A robot's wing film turns freely on its spar, and something must stop it at the right angle in each half stroke. This part ties the film's root to the upright wing shaft. Datum: the point where the spar's and the shaft's axes cross.

- Pitch must be free near upright and stop softly at about 55° each way. At rest the film hangs at 20°.
- Film: its root edge runs from 7 mm out, 2.2 mm down, to 18.6 mm out, 25.3 mm down. Its back faces the spar's axis, 0.6 mm from it, and is free for glue.
- Shaft: 1.5 mm, bare from 14.6 to 29 mm below the datum. It is slid in after the wing is on, and must come out again for repair.
- Frame: above the bare length a fixed arm surrounds the shaft, and reaches 5.4 mm out from its axis toward the wing. The cloth must pass outside and below it.
- The shaft swings with the wing, so there is no rubbing between them.
- 70 stops a second, for hours.
- Mass: as near nothing as possible.
- 20 needed a year.

A soft stop that weighs nothing is a piece of slack cloth. It folds near upright and comes taut at the limit, the same way in both directions.

I laser-cut it from 0.05 mm polyester cloth, and form crease and sleeve hot, so that the slack always folds in the same place.

- **Lap:** a flat part overlaps the film's back by about 1 mm along the root edge, and is glued there. It runs on toward the shaft as far as the crease.
- **Crease:** on a ray from the datum, 3° past the square to the spar. This sets how much slack there is, and the slack is used up at about 55°.
- **Web:** from the crease to the shaft.
- **Sleeve:** 1.7 mm bore, so the 1.5 mm shaft slides in freely. It runs from about 15.3 to 27.8 mm below the datum, inside the bare length. A taped flap closes it. One drop of glue at its lower end holds it, and can be dissolved.

The part in OpenSCAD (millimetres):

```openscad
/*
Right root patch, as it hangs at rest: x runs out along the spar and z up along the film, so the shaft leans 20 degrees.

To put it on the wing, with the origin at the datum, move it 0.3 toward the shaft (-x) and 0.13 up (+z); the sleeve's axis then runs through the datum.
*/

$fn = 96;
eps = 0.001;

REST_PITCH = 20;  // at rest, with the root patch slack
SLEEVE_R = 0.6;
SLEEVE_WRAP = 225;  // then the flap runs back to the sheet, bends flat and is taped down on it
SEAM_R = 0.5;
SEAM_WIDTH = 2;
TAPE = 0.025;
PATCH = 0.05;
PATCH_R = SLEEVE_R - PATCH;
PATCH_SLEEVE_R = 0.85;  // the shaft slides in freely
CREASE_ANGLE = -3;  // from the chord, on a ray from where spar and shaft cross; this slack is used up at 55 degrees of pitch
CREASE_SPAN = [16.5, 20];
PATCH_LAP = [[17.8, -21], [8.4, -2.2], [6.4, -2.2], [6.6, -13.5], [5, -16]];
PATCH_SLEEVE_SPAN = [-27.8, -15.3];  // along the shaft, from the spar
PATCH_SEAM_SPAN = [-21.8, -15.8];

function polar(radius, angle) = radius * [cos(angle), sin(angle)];

function arc(radius, from, to, centre = [0, 0]) =
    let (steps = ceil(abs(to - from) * $fn / 360))
    [for (i = [0:steps]) centre + polar(radius, from + (to - from) * i / steps)];

// How far from a sleeve's axis its seam begins, after the wrap, a straight run and the seam's bend.
function seam_reach(radius, thickness) =
    let (
        back = SLEEVE_WRAP - 180,
        bend = SEAM_R + thickness,
        tail = (radius * (1 + cos(back)) - TAPE - bend * (1 - cos(back))) / sin(back)
    )
    (radius + bend) * sin(back) + tail * cos(back);

// A closed pocket along x, on the edge of a sheet that hangs toward -z at y = -radius.
module sleeve(radius, thickness, span, seam_span) {
    reach = seam_reach(radius, thickness);
    seam_axis = [TAPE + thickness + SEAM_R - radius, -reach];
    wrap_end = 180 - SLEEVE_WRAP;
    bend_start = wrap_end + 180;

    translate([span[0], 0, 0])
        rotate([90, 0, 90])
            linear_extrude(span[1] - span[0])
                polygon(concat(
                    [[-radius - thickness, -eps]],
                    arc(radius + thickness, 180, wrap_end),
                    arc(SEAM_R, bend_start, 180, seam_axis),
                    arc(SEAM_R + thickness, 180, bend_start, seam_axis),
                    arc(radius, wrap_end, 180),
                    [[-radius, -eps]]
                ));
    translate([seam_span[0], TAPE - radius, -reach - SEAM_WIDTH])
        cube([seam_span[1] - seam_span[0], thickness, SEAM_WIDTH + eps]);
}

CREASE = [sin(CREASE_ANGLE), 0, -cos(CREASE_ANGLE)];
SHAFT_DOWN = [0, sin(REST_PITCH), -cos(REST_PITCH)];
WEB_ANGLE = acos(CREASE * SHAFT_DOWN);
WEB_NORMAL = cross(SHAFT_DOWN, CREASE) / norm(cross(SHAFT_DOWN, CREASE));
CREASE_FOLD = acos(-WEB_NORMAL[1]);
SHAFT_ANGLE = CREASE_ANGLE + 90 - WEB_ANGLE;
CREASE_ENDS = [for (r = CREASE_SPAN) polar(r, CREASE_ANGLE - 90)];
SLEEVE_ENDS = [for (i = [1, 0]) polar(PATCH_SLEEVE_SPAN[i], SHAFT_ANGLE)];

// A flat piece of the patch, drawn in x and z.
module sheet(points) {
    rotate([90, 0, 0])
        translate([0, 0, PATCH_R])
            linear_extrude(PATCH)
                polygon(points);
}

// The bend along the crease, from the film to the web.
module fold() {
    end = CREASE_FOLD - 90;
    lead = polar(eps, CREASE_FOLD);

    rotate([0, 180 - CREASE_ANGLE, 0])
        translate([0, 0, CREASE_SPAN[0]])
            linear_extrude(CREASE_SPAN[1] - CREASE_SPAN[0])
                polygon(concat(
                    [[-eps, -SLEEVE_R]],
                    arc(SLEEVE_R, -90, end),
                    [polar(SLEEVE_R, end) + lead, polar(PATCH_R, end) + lead],
                    arc(PATCH_R, end, -90),
                    [[-eps, -PATCH_R]]
                ));
}

union() {
    sheet(concat(CREASE_ENDS, PATCH_LAP));
    fold();
    rotate(a = CREASE_FOLD, v = CREASE) {
        sheet(concat(SLEEVE_ENDS, [CREASE_ENDS[1], CREASE_ENDS[0]]));
        translate([0, PATCH_SLEEVE_R - PATCH_R, 0])
            rotate([0, -SHAFT_ANGLE, 0])
                sleeve(PATCH_SLEEVE_R, PATCH, PATCH_SLEEVE_SPAN, PATCH_SEAM_SPAN);
    }
}
```
